Fixed tooling in the middle of an index table needs a stationary mount that rises through the turning dial. Heights count from the mount's seat, angles from the right.

- Seat: a fixed steel face, Ø21 to Ø43.5, with three M5 threads on Ø35 at 60°, 180° and 300°, 9 mm deep.
- Tooling: three M8 threads on a 42 mm circle, facing up.
- The dial turns around it: a Ø52 bore up to 6 mm, then a Ø75 recess up to 31 mm. Screw heads on the recess's floor reach 11 mm. Pins on the dial, outside the recess, reach 47 mm, and a flat tooling plate must pass over them.
- The table's height limit lies at 66 mm.
- Cables come up through a 20 mm passage. One up to 9 mm thick must leave sideways under the tooling plate, and the mount must come off without unplugging it.
- Load: 1,300 N down anywhere on top.
- Dry hall, two shifts; 200 a year.

The dial leaves a narrow neck and a wider room above, so the cap is a mushroom turned from 6061-T6. Its Ø45 foot passes the dial's bore with 3.5 mm all round. At 13 mm it widens to Ø70, 2 mm above the screw heads and 2.5 mm inside the recess. The top lies at 63 mm, so a flat plate clears the pins by 16 mm.

Aluminium is enough: 1,300 N at the rim puts about 1,300 / 1,070 + 1,300 × 37 / 5,900 = 9 MPa on the slotted foot. Pressed at the rim, the cap pulls its far screw with at most 1,300 × 13.25 / 39.25 = 440 N. The M8 threads are 16 mm deep, two diameters.

A 10.5 mm slot runs from the 20 mm bore to the rim over the full height, so a cable can come out at the rim and the cap lifts off past it. It lies at 150°, midway between an M8 thread and an M5 screw. That screw's head reaches 0.75 mm into the slot and leaves 9.75 mm. Beyond the rim the cable crosses the turning pins, and that sets the cap's height: a top at 48 mm would clear the pins too, but leave a 9 mm cable only 1 mm, 8 mm too little even without clearance, and the dial would tear it. At 63 mm a cable clipped up under the plate clears the pins by 63 - 9 - 47 = 7 mm, and the top stays 3 mm below the height limit. The screws are M5 x 65; their heads sit 5.5 mm deep, so they reach 65 - 57.5 = 7.5 mm into the seat's 9 mm threads. The cap is anodised.

The model, in FreeCAD:

```python
"""Centre cap."""

import math
import FreeCAD as App
import Part
from FreeCAD import Vector

EDGE, FINE_EDGE = 0.5, 0.3  # chamfers
COLUMN_BORE = 20
HEAD_D = 45
CAP_D, CAP_H = 70, 63  # so high that a 9 mm cable passes between the dial's pins and the tooling plate
CAP_SLOT, CAP_SLOT_ANGLE = 10.5, 150
CAP_SCREW_R, CAP_SCREWS = 17.5, (60, 180, 300)
CAP_SCREW_D, CAP_SINK = 5, 5.5
CAP_TAP_R, CAP_TAPS = 21, (0, 120, 240)
CAP_FOOT, CAP_THREAD = 13, 16
PITCH = {3: 0.5, 4: 0.7, 5: 0.8, 6: 1, 8: 1.25}
TAP_DRILL = {3: 2.5, 4: 3.3, 5: 4.2, 6: 5, 8: 6.8}
CLEAR = {2: 2.2, 3: 3.4, 4: 4.5, 5: 5.5, 6: 6.6, 8: 9}
COUNTERBORE = {4: 8, 5: 10, 6: 11}


def polar(r, angle, z=0):
    return Vector(r * math.cos(math.radians(angle)), r * math.sin(math.radians(angle)), z)


def half_section(*points):
    """The face through (radius, z) points that is revolved about z."""
    points = [Vector(r, 0, z) for r, z in points]
    return Part.Face(Part.makePolygon(points + points[:1]))


def tapped(d, depth):
    """A blind thread down from z = 0; its core hole goes three pitches further."""
    core, end = TAP_DRILL[d], depth + 3 * PITCH[d]
    section = half_section((0, 0), (d / 2, 0), (d / 2, -depth), (core / 2, -depth), (core / 2, -end), (0, -end - 0.3 * core))
    return section.revolve(Vector(0, 0, 0), Vector(0, 0, 1), 360)


bore, foot, rim = COLUMN_BORE / 2, HEAD_D / 2, CAP_D / 2
section = half_section(
    (bore, 0), (foot, 0), (foot, CAP_FOOT), (rim - EDGE, CAP_FOOT), (rim, CAP_FOOT + EDGE), (rim, CAP_H - 1), (rim - 1, CAP_H),
    (bore + EDGE, CAP_H), (bore, CAP_H - EDGE),
)
cap = section.revolve(Vector(0, 0, 0), Vector(0, 0, 1), 360)

slot = Part.makeBox(CAP_D, CAP_SLOT, CAP_H, Vector(0, -CAP_SLOT / 2, 0))
slot.rotate(Vector(0, 0, 0), Vector(0, 0, 1), CAP_SLOT_ANGLE)
cap = cap.cut(slot)

for a in CAP_SCREWS:
    cap = cap.cut(Part.makeCylinder(CLEAR[CAP_SCREW_D] / 2, CAP_H + 2, polar(CAP_SCREW_R, a, -1)))
    cap = cap.cut(Part.makeCylinder(COUNTERBORE[CAP_SCREW_D] / 2, CAP_SINK, polar(CAP_SCREW_R, a, CAP_H - CAP_SINK)))

for a in CAP_TAPS:
    cap = cap.cut(tapped(8, CAP_THREAD).translated(polar(CAP_TAP_R, a, CAP_H)))
    cap = cap.cut(Part.makeCone(4, 4 + FINE_EDGE, FINE_EDGE, polar(CAP_TAP_R, a, CAP_H - FINE_EDGE)))

result = cap.removeSplitter()
Part.show(result)
```
